This hub carries a track sprocket on its drive shaft. Torque is 160 N m rated and 300 peak. The hub sits in the robot's tail, where weight is unwelcome, so save it where you can.

Datum is the hull's outer face, with distances outward. The shaft is 39.95 mm in diameter and ends at 142. A 12 x 8 x 40 key, centred at 116, stands 3 mm proud of it. The hub must clamp a bearing's inner ring, 53 mm over its shoulder, at 80. A 55 x 80 mm lip seal lies from 83 to 91 and runs on the hub. The seal's housing ends at 93 and is 94 mm across.

The steel sprocket plate is 12.7 mm thick, bored 76 and centred at 127. An M14 bolt with a 46 mm washer, 5 thick, holds the hub on. A 71 mm cap with four M4 screws on a 58 mm circle covers it, on a 1.5 mm rubber gasket. Mud packs around all of this. 240 a year.

Everything here is round apart from the keyway, so the hub is turned from bar, then broached and tapped. S355 lets me weld the sprocket straight onto it; the sprocket's C45 is preheated first.

From the hull outward, a 55 mm neck comes first, as the seal's track. Its chamfered end bears on the bearing ring. Plain turned S355 would be a poor track: it has under 200 HB, and a lip seal in mud wants at least 45 HRC and no turning marks that wind along it. So I have the neck turned to 54.9 mm, hard-chromed once the sprocket is welded on, with all else masked, and plunge-ground to 55 mm. That leaves 0.05 mm of chrome, at over 60 HRC. The grinding wheel stops at 93, past the seal and 2 mm short of the collar. At 95 the hub widens to 92 mm. That collar runs 2 mm off the seal's housing and covers the seal against mud.

The collar's outer shoulder, at 120.65, locates the sprocket on a 75.9 mm boss. Between the two faces I turn a waist, 16 mm wide and 62 in diameter, which saves 0.46 kg. It leaves 7.7 mm over the keyway and sees about 9 MPa at 300 N m.

The key's 28 mm of straight flank presses on the hub with 15,000 / (3 x 28) = 179 MPa at peak, which S355 stands. A 48 mm recess takes the washer, and the cap closes over it. The cap's gasket must keep water out, since the keyway runs on beneath the lip seal.

The model, in CadQuery:

```python
"""Sprocket hub."""

import cadquery as cq

THICK = 12.7
PITCH = {3: 0.5, 4: 0.7, 5: 0.8, 6: 1, 8: 1.25, 10: 1.5, 12: 1.75, 14: 2, 16: 2}
TRACK_Y = 292
CAP_PCD = 58
HULL_Y = 165
HULL_FACE = HULL_Y - TRACK_Y
DRIVE_D = 40
DRIVE_BEARINGS = (-8, 62)
DRIVE_BEARING_W = 18
SPROCKET_BORE = 76
SPROCKET_END = 154
SPROCKET_FLOOR = 143
SPROCKET_NECK = 55  # the lip seal's track, hard-chromed and plunge-ground to this size after welding
HUB_WAIST = (99, 15, 16)  # place, depth and width
HUB_KEY = (12, 8, 40, 5, 116)


def tapped(body, plane, pcd, count, d, depth):
    """Blind threads; the core hole runs three pitches deeper."""
    core = round(d - PITCH[d] + 0.01, 1)
    return (
        body.copyWorkplane(plane)
        .polarArray(pcd / 2, 45, 360, count)
        .hole(d, depth)
        .copyWorkplane(plane)
        .polarArray(pcd / 2, 45, 360, count)
        .hole(core, depth + 3 * PITCH[d])
    )


def keyway_top(d, key):
    return d / 2 + key[1] - key[3] + 0.3


def make_sprocket_hub():
    start, seat, boss_d = DRIVE_BEARINGS[1] + DRIVE_BEARING_W, -HULL_FACE - THICK / 2, SPROCKET_BORE - 0.1
    bore, neck, collar, boss, recess = DRIVE_D / 2, SPROCKET_NECK / 2, 92 / 2, boss_d / 2, 48 / 2
    waist, waist_depth, waist_width = HUB_WAIST

    # the wide collar shields the lip seal from mud
    hub = (
        cq.Workplane("XZ")
        .polyline([
            (bore, start + 0.5),
            (bore + 0.5, start),
            (neck - 1.2, start),
            (neck, start + 1.2),
            (neck, 95),
            (collar - 1, 95),
            (collar, 95 + 1),
            (collar, waist),
            (collar - waist_depth, waist),
            (collar - waist_depth, waist + waist_width),
            (collar, waist + waist_width),
            (collar, seat - 1),
            (collar - 1, seat),
            (boss, seat),
            (boss, SPROCKET_END - 2),
            (boss - 2, SPROCKET_END),
            (recess + 0.5, SPROCKET_END),
            (recess, SPROCKET_END - 0.5),
            (recess, SPROCKET_FLOOR),
            (bore, SPROCKET_FLOOR),
        ])
        .close()
        .revolve(360, (0, 0, 0), (0, 1, 0))
    )

    keyway = cq.Workplane("XY", origin=(0, 0, start)).box(
        keyway_top(DRIVE_D, HUB_KEY), HUB_KEY[0], SPROCKET_END, centered=(False, True, False)
    )
    hub = hub.cut(keyway)

    return tapped(hub, cq.Workplane("XY", origin=(0, 0, SPROCKET_END)), CAP_PCD, 4, 4, 9)


result = make_sprocket_hub()
```
